- Grips the mixing tube of an abrasive waterjet head, so that it can't drop out or shift. The tube wears, and is changed from below with a spanner.
- The tube is tungsten carbide, 7.62 mm across, hard and brittle.
- Datum: the flat end of the head's nose, with a 7.64 mm bore for the tube. The part is pressed up against this face.
- A nut on the nose presses it. The nut's cone narrows from 9.7 mm, 2 mm below the face, to 8.5 mm, at 18° a side. An 8.5 mm bore follows, down to 10 mm below the face. Above the cone the nut is 14 mm wide inside.
- Load: if the tube blocks, the jet pushes it down with 0.057 kg/s x 910 m/s = 52 N.
- Wet, with garnet.
- Fitted once in each machine, 60 a year.

Carbide chips under a hard point load, so a set screw is out. A slit sleeve closes round the tube evenly. Brass is softer than both tube and nut, and beds in without harming either.

The bore is 7.58 mm, 0.04 mm under the tube, so the sleeve already holds the tube by its own spring before the nut is tight. A slit of 1 mm along one side lets it open and close.

The head tapers from 11 mm, where it bears on the nose, to 8.4 mm. At 18° a side the cone is steeper than friction can hold, about 11° at a coefficient of 0.2. It frees itself when the nut is loosened, and the tube comes out without a hammer.

Below the cone a thin skirt runs on for 4 mm, which doubles the length on the tube. The sleeve ends 2 mm inside the nut, away from knocks.

Free-cutting C360 is turned in one go. The slit is then milled, and the edges are tumbled.

CAD program (CadQuery, mm):

```python
"""Collet. A slit sleeve with a taper head, 0.04 closer than the mixing tube.

z runs up from the mixing tube's tip; the flat end of the head's nose is at z = 44.
"""

import cadquery as cq

NOZZLE_D = 7.62
NOSE_D = 14
NOSE_Z = 44
COLLET_Z = 36
COLLET_SMALL = 8.4
COLLET_LARGE = 11
COLLET_SLIT = 1
COLLET_CONE_Z = 40

bore = NOZZLE_D / 2 - 0.02
sleeve = (
    cq.Workplane("XZ")
    .polyline([
        (bore, COLLET_Z),
        (COLLET_SMALL / 2, COLLET_Z),
        (COLLET_SMALL / 2, COLLET_CONE_Z),
        (COLLET_LARGE / 2, NOSE_Z),
        (bore, NOSE_Z),
    ])
    .close()
    .revolve(360, (0, 0), (0, 1))
)
slit = (
    cq.Workplane("XY", origin=(0, 0, COLLET_Z))
    .box(NOSE_D, COLLET_SLIT, NOSE_Z - COLLET_Z, centered=(False, True, False))
)

result = sleeve.cut(slit)
```
